The floor of a sweeper's cab is 3 mm sheet and can't carry the driver's seat alone. Two of these parts run across under it, one ahead of the seat's middle and one behind.

- They span between the cab's side sills, 50 mm square tubes whose inner faces are 1,090 mm apart. The sills' tops are flush with the floor's upper face, and their edges are rounded to 4.5 mm.
- The floor's underside rests on them along their whole length.
- Two 8 mm plates from the cab's rear mounts end at the rear one's back face, 190 mm to each side of its middle. Each pushes it up with at most 0.6 kN.
- The seat weighs 24 kg and the driver loads it with 1,000 N. Reckon with three times the total over potholes, shared by both parts.
- The seat's M8 screws go in from below, 40 mm from the part's centreline. A 13 mm socket must fit over their heads.
- The front suspension stands 95 mm below the floor.

300 a year; splashed from below.

The part is a beam on two supports. Seat and driver weigh 1,235 N, so each beam takes 618 N, or 1.85 kN over a pothole. Taken at mid-span over 1,090 mm, that's 505 N·m.

With its rounded corners, a 50 × 50 × 3 mm tube in S235 has a section modulus of 8,000 mm³ and sees about 63 MPa. The load really enters over the seat's width, and the mounts' plates push against it, so the true figure is lower. At 50 mm deep it matches the sills it's welded to, and stays 45 mm above the suspension.

The width is bounded by the seat's screws. With 25 mm to each side of the centreline, 15 mm is left to the screw's axis, enough for a 13 mm socket.

It's sawn square to 1,090 mm, welded to sills and floor, and painted with the cab. It hangs 3 mm lower than the sills, so their rounded lower edges leave a slit of about 2 mm at the bottom of each end. The weld must run along the bottom too and fill it; sills and weld then close both ends, and no plugs are needed.

CAD program (CadQuery, mm):

```python
"""Seat bearer. It's drawn along z, with the origin in the middle of one end; in the cab it lies level, from sill to sill."""

import cadquery as cq

CAB_HALF = 595
CAB_TUBE = 50
CAB_WALL = 3


def box_tube(w, h, wall, length):
    outside = cq.Workplane("XY").rect(w, h).extrude(length).edges("|Z").fillet(1.5 * wall)
    inside = cq.Workplane("XY").rect(w - 2 * wall, h - 2 * wall).extrude(length).edges("|Z").fillet(wall / 2)
    return outside.cut(inside)


result = box_tube(CAB_TUBE, CAB_TUBE, CAB_WALL, 2 * (CAB_HALF - CAB_TUBE))  # from sill to sill
```
